The front cover of a scrubber is a polypropylene moulding, 4.3 mm thick. It is held to a steel mast by M5 socket-head screws, which should sit out of sight and out of harm's way. The mast's tapped face lies 28 mm behind the cover's outer face. I need the piece that bridges this gap at each screw.

The cover has a 16 mm hole for it. The screw's head is 8.5 mm across and 5 mm high, its shank 8 mm long, and the mast is 4 mm thick. A hex key must reach the head from the front. The piece has to stay with the cover when that is taken off, and stand the screw's clamping and the odd knock. Six a machine, so 1,800 a year.

A deep cup puts the screw's head at the bottom, against the mast, so the clamping force squeezes only a 3 mm floor and never the cover. With that floor, a shank of 8 mm leaves 5 mm, enough to use the mast's whole 4 mm of thread. The floor also limits the torque. The head bears on 33 mm² of it, and the 5 N m that an M5 screw usually gets would press with about 5 kN, or 150 MPa, where polypropylene yields near 30 MPa. So the screw is tightened to 0.5 N m only, which gives about 500 N and 15 MPa, and thread locker keeps it from working loose as the plastic creeps.

The cup is 28 mm deep, as the gap demands. Outside it tapers from 15.9 mm at the mouth to 15.3 mm at the foot, so it slips into the 16 mm hole. Inside it narrows from 12 to 11.4 mm, which leaves about 1.5 mm round the head. The floor's hole is 5.5 mm.

I choose polypropylene because the cup can then be welded to the cover and comes off with it. Injection moulding fits 1,800 a year of a piece this simple: it draws straight out, with 0.6° of draft outside and 0.7° inside, and its wall is an even 2 mm or so.

The model, in CadQuery:

```python
"""Screw cup."""

import cadquery as cq

CLEAR = {3: 3.4, 4: 4.5, 5: 5.5, 6: 6.6, 8: 9, 10: 11, 12: 13.5}  # ISO 273, medium


def turned(profile):
    """Revolves a profile of (diameter, z) about z."""
    points = [(diameter / 2, z) for diameter, z in profile]
    return cq.Workplane("XZ").polyline(points).close().revolve(360, (0, 0, 0), (0, 1, 0))


CUP_LENGTH = 28

cup = turned([(CLEAR[5], -CUP_LENGTH), (15.3, -CUP_LENGTH), (15.9, 0), (12, 0), (11.4, 3 - CUP_LENGTH), (CLEAR[5], 3 - CUP_LENGTH)])

result = cup
```
